The output shaft of a micro gear motor runs in this bearing, which also forms the motor's locating boss.

- It is pressed into a 4.00 mm hole in a brass plate, 0.7 mm thick.
- Outside the plate it must stand 0.7 mm high and 4 mm across, as robots locate the motor on it. A wheel hub starts 1 mm from the plate.
- Inside, the output gear's face is 0.3 mm from the plate. The bearing must limit the gear's forward play to about 0.1 mm.
- Shaft: hardened steel, 2.97 to 2.98 mm, up to 126 rpm both ways.
- Side load 3.3 N from the robot's weight, and up to 37 N for seconds when the wheel jams.
- Grease from the gears reaches it. 200,000 a year.

A round piece with a 0.5 mm wall and close fits is a job for the lathe. Phosphor bronze runs well on hardened steel with a little grease.

The bore is made at 2.9 mm and reamed to 3.00 mm once the bush is in the plate, which gives the shaft 0.02 to 0.03 mm of play. The seat is 4.02 mm, so it is about 0.02 mm tight in the plate, and a 0.1 mm chamfer leads it in. The same diameter continues 0.7 mm beyond the plate and becomes the boss, 0.3 mm short of the wheel hub.

A bore turned straight to 3 mm would run too tight: 0.02 mm of squeeze on so thin a wall closes it by about 0.014 mm, and would leave the shaft only 0.006 to 0.016 mm.

On the inside a flange, 4.6 mm across and 0.2 mm thick, does two jobs. It stops the bush when it is pressed in, and it leaves the gear 0.1 mm of play, with bronze to rub on.

Flange included, the shaft is carried over 1.6 mm. At 37 N the pressure is 37 / (2.97 x 1.6) = 7.8 MPa. The robot's weight alone makes 0.7 MPa.

The part in build123d (millimetres):

```python
"""Output bush."""

from build123d import *

press = 0.02
plate_t = 0.7
boss_d, boss_h = 4, 0.7  # the N20's front boss
bush_flange_d, bush_flange_t = 4.6, 0.2
lead_in = 0.1
shaft_hole = 3
ream_stock = 0.1  # the press fit closes the bore, so it is reamed to shaft_hole once the bush is in the plate
LOW = (Align.CENTER, Align.CENTER, Align.MIN)
HIGH = (Align.CENTER, Align.CENTER, Align.MAX)


def circles(part, d, z):
    """The round edges of that diameter at that height."""
    return [e for e in part.edges().filter_by(GeomType.CIRCLE) if abs(e.radius - d / 2) < 1e-4 and abs(e.arc_center.Z - z) < 1e-4]


bore = shaft_hole - ream_stock
flange_d = bush_flange_d
flange_t = bush_flange_t
length = plate_t + boss_h

with BuildPart() as part:
    Cylinder((boss_d + press) / 2, length, align=LOW)
    Cylinder(flange_d / 2, flange_t, align=HIGH)
    Hole(bore / 2)
    chamfer(circles(part, boss_d + press, length), lead_in)

result = part.part
```
